The carriage slides along x on linear guides and carries the pivot of a frame that yaws above it; 200 are needed a year. From the pivot's axis, with y pointing inboard, three guide blocks with M5 threads 36 × 32 mm apart sit at (±45, 47) and (0, -47) mm, the 25 mm pivot pin has a flange below with M5 holes on a 38 mm circle, and end stops hang on M8 screws at x = ±54 and ±74 mm, y = 0. An actuator pushes along x with up to 1,570 N on a post at (193, 178) mm, 19 mm below the blocks' top faces; the post has four M6 threads on a 34 mm circle and needs 1 mm of adjustment each way. The frame passes 13 mm above the blocks, and outboard its skirt comes within 78 mm of the pivot, turned by up to 10.2° either way.

With 13 mm of height, this has to be a single plate. I cut it by laser from 6061 and face both sides to 10 mm, since three guide blocks need a flat seat; 3 mm stay free above. All screw heads on top are sunk.

An arm 48 mm wide reaches to the post. At its root the peak force has a lever of 79 mm: 124 N m on 3,840 mm³ is 32 MPa. The post hangs 24 mm below the plate's middle, which twists the arm by another 27 MPa or so. A broad slanting edge leads the force back to the blocks, where 1,570 × 178 N mm over the 90 mm between the inboard pair gives 3.1 kN each.

Outboard the plate narrows to a 48 mm nose. A square corner at (85, -69) would reach 83 mm towards the turned skirt, which comes to 78 mm; the nose reaches 72 mm at most. The pin's bore is reamed, while the post gets 8 mm holes for its M6 screws.

The part in build123d (millimetres):

```python
"""Carriage."""

import math
from dataclasses import dataclass
from build123d import *

DOWN = (0, 0, -1)
BOTH = (-1, 1)
HANGING = (Align.CENTER, Align.CENTER, Align.MAX)
STROKE = 180
OVERRUN, CRUSH = 3, 11  # from the stroke's end to the buffer, and the buffer's own stroke
TO_BUFFER = STROKE / 2 + OVERRUN
FREE_RUN = TO_BUFFER + CRUSH  # so far from the middle an axis meets nothing but its buffer
PIVOT_Y = 500  # slip axes 1000 apart
SLIP_Y = 322
BAR_W = 20
RIB_X = 217
BED_Y = 47
BED_L = 2 * RIB_X - BAR_W


@dataclass(frozen=True)
class Guide:
    """Catalogue sizes of a profile rail and its ball block."""
    rail_w: float
    rail_h: float
    screw: int
    seat: float
    height: float
    block_w: float
    block_l: float
    holes: tuple
    pitch: float = 60


GUIDE_20 = Guide(20, 17.5, 5, 9, 30, 44, 77.5, (36, 32))  # HGR20 rail, HGH20CA block
CROSS_BLOCK_X = 45
THICK = 10  # carriages and end plates
CARRIAGE_W, CARRIAGE_L, CARRIAGE_NOSE, ARM_W, CARRIAGE_CBORE = 170, 138, 48, 48, (10, 5.4)
PIN_D = 25
PIN_BOLT_R = 19
BUFFER_L = 30
STOP_SIZE = 40
STOP_SCREW = 10
SLIP_STOP_X = BED_L / 2 - TO_BUFFER - BUFFER_L - STOP_SIZE / 2  # under the carriages; the buffers strike the ribs
MOUNT_L = 60
BLOCK_L, CAP_L, SPIGOT = 24, 22, 3
NUT_FLANGE_T = 10
NUT_HEAD = 5
SLIDER_L = 46
END_ROOM = 1
TUBE_Z = MOUNT_L + BLOCK_L
TUBE_L = 2 * (SPIGOT + END_ROOM + FREE_RUN) + NUT_HEAD + NUT_FLANGE_T + SLIDER_L
CAP_Z = TUBE_Z + TUBE_L
NUT_Z = TUBE_Z + SPIGOT + END_ROOM + FREE_RUN + NUT_HEAD
ROD_NECK = 13
PLUG_HEAD = 5
ROD_Z = NUT_Z + NUT_FLANGE_T + SLIDER_L - ROD_NECK
ROD_L = CAP_Z + CAP_L + FREE_RUN - ROD_Z
EYE_OUT = 29
PLUG_FACE = ROD_Z + ROD_L + PLUG_HEAD
EYE_Z = PLUG_FACE + EYE_OUT
SLIP_X = -328
EYE_POST_BOLT_R = 17
POST_HOLE = 8
POST_CBORE = (14, 5)
PITCH = {3: 0.5, 4: 0.7, 5: 0.8, 6: 1, 8: 1.25, 10: 1.5, 12: 1.75}
CLEAR = {3: 3.4, 4: 4.5, 5: 5.5, 6: 6.6, 8: 9}
SINK = 2.24  # head of an ISO 10642 screw over its thread


@dataclass(frozen=True)
class Holes:
    """Like holes: their mouths, diameter (a thread's major one), depth, and the way into the metal."""
    at: list
    d: float
    depth: float
    along: tuple = DOWN
    tapped: bool = False
    blind: bool = False
    reamed: bool = False
    sink: float = 0
    cbore: tuple = ()

    @property
    def core(self):
        return round(self.d - PITCH[self.d] + 0.001, 1) if self.tapped else self.d

    @property
    def drilled(self):
        return self.depth + (3 * PITCH[self.d] if self.tapped and self.blind else 0)


def tapped(at, size, depth, along=DOWN, **more):
    return Holes(at, size, depth, along, tapped=True, **more)


def clear(at, size, depth, along=DOWN, **more):
    return Holes(at, CLEAR[size], depth, along, **more)


def sunk(at, size, depth, along=DOWN):
    return Holes(at, CLEAR[size], depth, along, sink=SINK * size)


def drill(piece, *sets):
    """Cuts the holes into the part that is being built; the part keeps its undrilled shape and its hole list for the shop."""
    plain = piece.part
    for h in sets:
        with Locations(*[Plane(p, z_dir=-Vector(h.along)) for p in h.at]):
            Cylinder(h.d / 2, h.depth, align=HANGING, mode=Mode.SUBTRACT)
            if h.drilled > h.depth:
                Cylinder(h.core / 2, h.drilled, align=HANGING, mode=Mode.SUBTRACT)
            if h.sink:
                Cone(h.d / 2, h.sink / 2, (h.sink - h.d) / 2, align=HANGING, mode=Mode.SUBTRACT)
            if h.cbore:
                Cylinder(h.cbore[0] / 2, h.cbore[1], align=HANGING, mode=Mode.SUBTRACT)
    part = piece.part
    part.plain, part.holes = plain, sets
    return part


def four(x, y, about=(0, 0)):
    return [(about[0] + i * x, about[1] + j * y) for j in BOTH for i in BOTH]


def ring(r, angles):
    return [(r * math.cos(math.radians(a)), r * math.sin(math.radians(a))) for a in angles]


def level(points, z):
    return [(x, y, z) for x, y in points]


def mirrored(values):
    return sorted({s * v for v in values for s in BOTH})


def outline(corners):
    """A face through corners (x, y) or (x, y, radius)."""
    with BuildSketch() as face:
        Polygon(*[c[:2] for c in corners], align=None)
        for c in corners:
            if len(c) > 2:
                fillet(face.vertices().sort_by_distance((c[0], c[1], 0))[0], c[2])
    shape = face.sketch.face()
    return shape if shape.normal_at().Z > 0 else -shape


PIN_BOLTS = ring(PIN_BOLT_R, (45, 135, 225, 315))
EYE_POST_BOLTS = ring(EYE_POST_BOLT_R, (45, 135, 225, 315))
CROSS_BLOCKS = [(-CROSS_BLOCK_X, BED_Y), (CROSS_BLOCK_X, BED_Y), (0, -BED_Y)]  # a three-point seat; the single block is outboard
CROSS_BLOCK_SCREWS = [p for c in CROSS_BLOCKS for p in four(GUIDE_20.holes[0] / 2, GUIDE_20.holes[1] / 2, c)]
SLIP_EYE = (SLIP_X + EYE_Z, PIVOT_Y - SLIP_Y)
SLIP_STOP_SCREWS = [(x, 0) for x in mirrored((SLIP_STOP_X - STOP_SCREW, SLIP_STOP_X + STOP_SCREW))]


def shifted(points, x, y, angle=0):
    c, s = math.cos(math.radians(angle)), math.sin(math.radians(angle))
    return [(round(x + c * u - s * v, 3), round(y + s * u + c * v, 3)) for u, v in points]


def post_holes(x, y, z, depth):
    return Holes(level(shifted(EYE_POST_BOLTS, x, y), z), POST_HOLE, depth, cbore=POST_CBORE)


def make_carriage():
    """Faced on both sides. The pivot is at the origin; the arm reaches inboard to the rod's eye, and the narrow nose clears the skirt in full yaw and surge."""
    x, y, nose, (eye_x, eye_y), arm = CARRIAGE_W / 2, CARRIAGE_L / 2, CARRIAGE_NOSE / 2, SLIP_EYE, ARM_W / 2
    with BuildPart() as piece:
        extrude(outline([(-x, -nose, 5), (-nose, -y, 10), (nose, -y, 10), (eye_x + arm, y, 30), (eye_x + arm, eye_y + arm, 8), (eye_x - arm, eye_y + arm, 8),
                         (eye_x - arm, y + 30, 20), (x, y, 20), (-x, y, 15)]), THICK)
        return drill(piece,
                     Holes([(0, 0, THICK)], PIN_D, THICK, reamed=True),
                     tapped(level(PIN_BOLTS, THICK), 5, THICK),
                     sunk(level(SLIP_STOP_SCREWS, THICK), 8, THICK),
                     clear(level(CROSS_BLOCK_SCREWS, THICK), 5, THICK, cbore=CARRIAGE_CBORE),
                     post_holes(eye_x, eye_y, THICK, THICK))


result = make_carriage()
```
